**Gear for the daily turn of a globe clock**

The part turns a clock's globe and time ring once in 24 hours.

- It is driven by a 12-leaf steel pinion of module 0.6, with a 20 degree pressure angle and a profile shift of +0.3, that turns once in 4 hours.
- The shafts are 25.2 mm apart.
- The pinion's leaves reach from 0.2 to 3.9 mm above the deck.
- The gear sits on a brass hub with a 6.03 mm seat, under a 12 mm shoulder that is 3.32 mm above the deck. The hub's end is spread over it from below, which needs 0.5 mm of height.
- A fixed bearing collar, 8 mm across, stands 1 mm above the deck on the same axis.
- Play at the teeth shows on the time ring, so it should be small, but the gears must never bind.
- 1,000 a year.

Six to one from 12 leaves means 72 teeth. The pinion's +0.3 shift is matched by -0.3 here, which keeps the shaft distance standard: 3.6 + 21.6 = 25.2 mm. The teeth are thinned by 0.06 mm for backlash.

The wheel is 1.52 mm brass sheet. Hung from the shoulder it lies 1.8 to 3.32 mm above the deck, wholly within the pinion's leaves. The spread lip ends at 1.3 mm, 0.3 mm above the collar.

Brass runs well against a steel pinion. The blank is laser-cut, its 6 mm bore reamed to press on the seat, and the teeth hobbed. Five spokes, 2.6 mm wide, come in the same laser cut. The rim keeps 2.1 mm under the tooth roots, so that it stays stiff while the teeth are cut.

The part in CadQuery (millimetres):

```python
"""Day wheel. Its underside is z = 0, which lies 1.8 mm above the deck."""

from math import acos, cos, degrees, pi, radians, sin, tan

import cadquery as cq


class Gear:
    def __init__(self, module, teeth, shift=0, angle=20):
        self.module = module
        self.teeth = teeth
        self.shift = shift
        self.angle = angle
        self.pitch = module * teeth / 2
        self.root = self.pitch + module * (shift - 1.25)
        self.tip = self.pitch + module * (1 + min(shift, 0.3))  # small pinions are topped
        self.backlash = 0.1 * module


def polar(r, angle):
    return r * cos(radians(angle)), r * sin(radians(angle))


PLATE_T = 1.52
DAY_WHEEL = Gear(0.6, 72, -0.3)
HUB_D = 6


def teeth(gear):
    """Involute outline, with a tooth on +X."""
    angle = radians(gear.angle)
    base = gear.pitch * cos(angle)
    thick = gear.module * (pi / 2 + 2 * gear.shift * tan(angle)) - gear.backlash

    def half(r):
        roll = acos(min(1, base / r))
        return degrees(thick / (2 * gear.pitch) + tan(angle) - angle - tan(roll) + roll)

    root, tip = gear.root, gear.tip
    middle = (root + tip) / 2
    step = 360 / gear.teeth

    outline = cq.Workplane("XY").moveTo(*polar(root, -half(root)))
    for k in range(gear.teeth):
        a = k * step
        outline = (
            outline
            .threePointArc(polar(middle, a - half(middle)), polar(tip, a - half(tip)))
            .threePointArc(polar(tip, a), polar(tip, a + half(tip)))
            .threePointArc(polar(middle, a + half(middle)), polar(root, a + half(root)))
            .threePointArc(polar(root, a + step / 2), polar(root, a + step - half(root)))
        )
    return outline.close()


def crossings(hub, rim, spokes, width, thickness):
    """The windows between a wheel's spokes."""
    windows = cq.Workplane("XY").circle(rim).circle(hub).extrude(thickness)
    spoke = cq.Workplane("XY").box(rim + 1, width, thickness, centered=(False, True, False))
    for k in range(spokes):
        windows = windows.cut(spoke.rotate((0, 0, 0), (0, 0, 1), 360 * k / spokes))
    return windows.edges("|Z").fillet(0.3)


gear = DAY_WHEEL
bore = HUB_D
thickness = PLATE_T

result = (
    teeth(gear)
    .extrude(thickness)
    .cut(crossings(bore / 2 + 1.8, gear.root - 0.6 - 2.5 * gear.module, 5, 4 * gear.module + 0.2, thickness))
    .cut(cq.Workplane("XY").circle(bore / 2).extrude(thickness))
)
```
